Inside each post of a jacked mast stands a hydraulic ram. Its rod pushes up a plate that carries the post.

- Gland: bronze, 25 mm bore, 38 mm long. The rod slides in it over a 150 mm stroke, which ends when the piston meets the gland.
- Piston: a 16 mm pilot 7 mm long, then an M12 stud ending 25 mm from the piston's face.
- Plate: 8 mm thick, held on the rod's top by one central M10 × 25 screw.
- With the ram down, leave at least 10 mm between gland and plate.
- Thrust: 2 N/mm² on a 35 mm bore.
- Grit and damp reach the rod from above.
- 400 a year.

Thrust is only 2 × 962 = 1.9 kN, about 4 MPa in a 25 mm bar, so wear and alignment set the design rather than strength. C45 is turned, ground to 24.90 mm and hard-chromed 0.02 mm thick against grit and rust. That makes 24.94 mm over the chrome, for a close slide in the gland.

Length follows from the travel: 150 mm of stroke, 38 mm of gland and 16 mm to spare make 204 mm.

At the piston end a 16 mm bore, 8 mm deep, centres the pilot before the M12 thread takes over. It is 1 mm deeper than the pilot, so the piston's shoulder seats on the rod's face. The thread runs on to 29 mm, beyond the stud's end. Pilot bore and thread are cut in one chucking, to keep them in line. The top has an M10 hole 22 mm deep; the screw uses 17 mm of it.

The model, in CadQuery:

```python
"""Ram rod."""

import cadquery as cq

ROD_PILOT = (16, 8)
PISTON_STUD = 12
RAM_ROD_D = 25
RAM_ROD_L = 204

rod = (
    cq.Workplane("XY")
    .circle((RAM_ROD_D - 0.06) / 2)
    .extrude(RAM_ROD_L)
    .faces("<Z").edges().chamfer(0.5)
    .faces(">Z").edges().chamfer(1)
)
rod = (
    rod.faces("<Z").workplane()
    .cboreHole(PISTON_STUD, *ROD_PILOT, depth=ROD_PILOT[1] + 21)
    .faces("<Z").edges(cq.selectors.RadiusNthSelector(0)).chamfer(0.5)
)
rod = rod.faces(">Z").workplane().hole(10, 22)

result = rod
```
